- Hangs under a moving carriage plate and holds a felt gear that oils a rack. It also passes the oil on.
- Datum: the plate's underside, on the felt gear's axis.
- Plate: 30 mm thick; one M12 screw comes down through it and reaches 20 mm below.
- Felt gear: 30 mm high, to run between 120 and 150 mm below the plate. It turns on a drilled axle with an M10 thread 16 mm long, screwed in from below. Oil enters the axle at its upper end.
- Oil line: push-in fitting with an M8 thread 7 mm long, from the side away from the rack.
- Sheet-metal rack cover: its edge passes 20 mm from the axis.
- Load: the felt's light drag. Oil mist and dust.
- 40 a year.

Everything this post does lies on one axis except the oil inlet, so it is turned from bar. Mild steel is ample for the felt's drag, and zinc plating keeps rust out of the oil.

The length is 120 mm, which puts the felt gear at its height. The cover's edge limits the diameter. At 28 mm the post clears it by 6 mm and still has 8 mm of wall round the M12 thread.

The top thread is 24 mm deep for the 20 mm of screw. The lower one is 28 mm deep although the axle fills only 16. The space left above the axle is the oil chamber. The M8 port enters from the side, 26 mm above the lower end, so it opens into that chamber and the axle can't cover it. Oil then runs down through the axle without any separate passage to drill.

The post's round side falls back 1.4 mm at 6 mm from the port's middle, so the fitting's face can't seal on it. The port therefore has a flat spot face 16 mm across and 2.6 mm deep; that leaves 6.4 mm of threaded wall before the chamber, which is ample for an oil fitting. The last 0.6 mm of its 7 mm thread stands in the chamber, clear above the axle.

CAD program (FreeCAD, mm):

```python
"""Oiler post. z = 0 is its lower end, 120 mm below the plate's underside; the rack lies toward +x."""

import FreeCAD as App
import Part
from FreeCAD import Vector

PITCH = {3: 0.5, 4: 0.7, 6: 1, 8: 1.25, 10: 1.5, 12: 1.75, 16: 2, 20: 2.5, 24: 3}
LEAD_IN = 0.8

OILER_LENGTH = 120
OILER_RADIUS = 14
PORT_FACE, PORT_SUNK = 16, 2.6  # a flat in the round side, for the fitting to seal on


def drill_size(size, depth):
    """Diameter and full depth of the drill that starts a tapped hole."""
    return round(size - PITCH[size], 1), depth + 2 * PITCH[size]


def tapped(at, facing, size, depth):
    """The solid to cut for a blind tapped hole in a face that looks along facing."""
    d, full_depth = drill_size(size, depth)
    start = at + facing * 0.5
    into = facing * -1
    thread = Part.makeCylinder(size / 2, depth + 0.5, start, into)
    drill = Part.makeCylinder(d / 2, full_depth + 0.5, start, into)
    tip = Part.makeCone(d / 2, 0, 0.3 * d, at + into * full_depth, into)
    return thread.multiFuse([drill, tip]).removeSplitter()


def make_oiler_post():
    post = Part.makeCylinder(OILER_RADIUS, OILER_LENGTH)
    rims = [e for e in post.Edges if isinstance(e.Curve, Part.Circle)]
    post = post.makeChamfer(LEAD_IN, rims)

    top = tapped(Vector(0, 0, OILER_LENGTH), Vector(0, 0, 1), 12, 24)
    axle = tapped(Vector(0, 0, 0), Vector(0, 0, -1), 10, 28)

    port_at = Vector(PORT_SUNK - OILER_RADIUS, 0, 26)
    port_facing = Vector(-1, 0, 0)
    port_flat = Part.makeCylinder(PORT_FACE / 2, PORT_SUNK + 1, port_at, port_facing)
    port = tapped(port_at, port_facing, 8, 10)

    for hole in (top, axle, port_flat, port):
        post = post.cut(hole)
    return post.removeSplitter()


result = make_oiler_post()
Part.show(result)
```
